Moving cable loops lie round a robot's pedestal, and two removable covers close them in; they also guide the loops, which slide along the inside. From the axis and the floor, a fixed rear plate closes 52° of the circle and each cover takes half of the rest. The base offers a rim of radius 279 mm above a ledge at height 32, with M6 threads at height 48, in the cover's middle and 62° to each side. Straps behind the seams, also at radius 279, have M6 threads 4° from each seam at heights 372 and 410. A plate turns overhead at 457. M20 bolts hold the base to the floor at radius 320, with their heads seated at height 26; three stand before each cover, 34° and 52° from its middle toward the rear and 68° toward the front. One person must be able to take a cover off sideways. The need is 3,000 a year.

Lifting by one person and sliding cables ask for a light, smooth, curved sheet. The shell is 6 mm 5052-H32 aluminium, laser-cut flat at about 757 × 410 mm and rolled to an inner radius of 279. It weighs about 5 kg; in steel it would be 15.

It spans 153.8°. That is less than a half circle, so its ends clear the base's rim when it is pulled sideways, and a gap of about 1 mm remains at each seam. It stands on the ledge at 32 and ends at 442, 15 mm below the turning plate. The floor bolts set that gap: hexagon heads on their washers reach 42, so the cover must rise 10 mm to pass them, and a wall up to 452 would leave it only 5. Now it can be lifted 12 mm and drawn off over the heads. The rear plate's designer is asked to end that plate at 442 too, so that the wall is level all round. The top edge is held only near the seams, so the wall has to be stiff by itself.

Seven holes of 7 mm take the M6 screws and forgive small errors from rolling. They are drilled in a jig afterwards. One spare M6 thread sits high in the middle. Powder coating finishes it.

The part in CadQuery (millimetres):

```python
"""Drum shell."""

import math
import cadquery as cq

FOOT_T = 32
DRUM_R, DRUM_T, DRUM_TOP = 285, 6, 442  # the wall, on which the cable loops of axis 1 glide; above it is room to lift a shell over the floor bolts' heads
SEAM_ANGLE, SEAM_GAP = 154, 0.2  # degrees: two shells that come off sideways, and a back that carries the junction box
DRUM_SCREW_Z, SHELL_SCREW_ANGLES, BLANK_SCREW_Z = 48, (-62, 0, 62), 417
STRAP_SCREW_Z, STRAP_SCREW_ANGLE = (372, 410), 4


def polar(r, angle):
    return r * math.cos(math.radians(angle)), r * math.sin(math.radians(angle))


def drill(angle, z, d):
    """A radial drill through the wall."""
    plane = cq.Plane(origin=(*polar(DRUM_R - 2 * DRUM_T, angle), z), xDir=(0, 0, 1), normal=(*polar(1, angle), 0))
    return cq.Workplane(plane).circle(d / 2).extrude(3 * DRUM_T)


def make_drum_shell():
    arc, edge = SEAM_ANGLE - SEAM_GAP, SEAM_ANGLE / 2 - STRAP_SCREW_ANGLE
    shell = (
        cq.Workplane("XZ")
        .polyline([(DRUM_R - DRUM_T, FOOT_T), (DRUM_R, FOOT_T), (DRUM_R, DRUM_TOP), (DRUM_R - DRUM_T, DRUM_TOP)])
        .close()
        .revolve(arc, (0, 0, 0), (0, -1, 0))
    )
    screw_spots = [(a, DRUM_SCREW_Z) for a in SHELL_SCREW_ANGLES] + [(a, z) for a in (-edge, edge) for z in STRAP_SCREW_Z]
    for a, z in screw_spots:
        shell = shell.cut(drill(a - arc / 2, z, 7))
    return shell.cut(drill(-arc / 2, BLANK_SCREW_Z, 6))


result = make_drum_shell()
```
